Two small doors under our aircraft's belly open for a camera. Each turns on a servo at one end and on a plain 4 mm steel pin at the other. Your piece holds the pin.

Datum: the pin's axis, at the side of the door's arm. The arm is 6 mm wide and needs 0.5 mm of side play. The pin is 20 mm long and must stand out far enough to carry the whole arm. A 4 mm laminate floor lies with its top 13.2 mm below the axis. It ends 4 mm towards the opening and runs 27 mm the other way. Tapping screws, 2.9 x 13, come up through the floor, 9.5 mm back from the arm along the pin; one is under the axis, the other 16 mm away from the opening.

The door swings 75° into the airstream, which puts about 10 N on the pin. With two in each aircraft, we use 80 a year.

Ten newtons is little, so position matters more than strength. Powder-printed PA12 takes tapping screws directly and needs no tool.

The base is a block 26 x 12 x 12 mm. It ends level with the floor's edge and has two 2.4 mm pilot holes, 10.8 mm deep, for the 9 mm of screw that pass the floor. An upright lug, 5.5 mm thick, rises beside the door's arm and holds the pin in a 4.1 mm hole, where it is glued. About 4 mm of nylon surround the pin on top and towards the opening, and 5.5 mm on the other side. The lug widens towards its foot on the side away from the opening.

The pin's hole runs on as a shallow groove across the block's top and supports the pin's tail. Under that groove only about 0.4 mm remains over one pilot hole. It carries nothing, but may break through in printing.

The model, in build123d:

```python
"""Door pivot. The origin lies on the pin's axis in the lug's face, 0.5 mm back from the side of the door's arm; x points towards the opening, y along the pin to the arm, z up."""

from functools import cache
from build123d import *

PANEL = 4
FLOOR_Z = (22 - PANEL, 22)
DOOR_AXIS = (112, 35.2)
UP = (Align.CENTER, Align.CENTER, Align.MIN)
CUT = Mode.SUBTRACT


def facing(at, way):
    """A place whose z points that way."""
    return Plane(at, z_dir=way).location


def boss(places, d, a, b, mode=Mode.ADD):
    """A round from z = a to z = b of each place."""
    with Locations(*[at * Pos(0, 0, min(a, b)) for at in places]):
        Cylinder(d / 2, abs(b - a), align=UP, mode=mode)


def bore(places, d, a, b):
    boss(places, d, a, b, CUT)


def block(x0, x1, y0, y1, z0, z1, r=0, mode=Mode.ADD, at=Pos()):
    """A box whose corners, seen along z, have the radius r."""
    with BuildSketch(Plane(at * Pos((x0 + x1) / 2, (y0 + y1) / 2, min(z0, z1)))) as plan:
        RectangleRounded(abs(x1 - x0), abs(y1 - y0), r) if r else Rectangle(abs(x1 - x0), abs(y1 - y0))
    extrude(plan.sketch, abs(z1 - z0), dir=Plane(at).z_dir, mode=mode)


def prism(plane, corners, a, b, r=0, mode=Mode.ADD):
    """A polygon on that plane, from a to b along its normal."""
    with BuildSketch(plane.offset(min(a, b))) as plan:
        Polygon(*(corners if sum(p[0] * q[1] - p[1] * q[0] for p, q in zip(corners, corners[1:] + corners[:1])) > 0 else corners[::-1]), align=None)
        if r:
            fillet(plan.vertices(), r)
    extrude(plan.sketch, abs(b - a), dir=plane.z_dir, mode=mode)


DOOR_RISE = DOOR_AXIS[1] - FLOOR_Z[1]
PIVOT_SCREWS = [Pos(x, -9, -DOOR_RISE) for x in (0, -16)]


@cache
def make_door_pivot():
    with BuildPart() as lug:
        block(-22, 4, -15, -3, -DOOR_RISE, -DOOR_RISE + 12, 2)
        prism(Plane.XZ, [(-12, -DOOR_RISE), (4, -DOOR_RISE), (6, -4), (6, 6), (-6, 6)], 0, 5.5)
        bore([facing((0, 0, 0), (0, 1, 0))], 4.1, 0, -16)
        bore(PIVOT_SCREWS, 2.4, 0, 10.8)
    return lug.part


result = make_door_pivot()
```
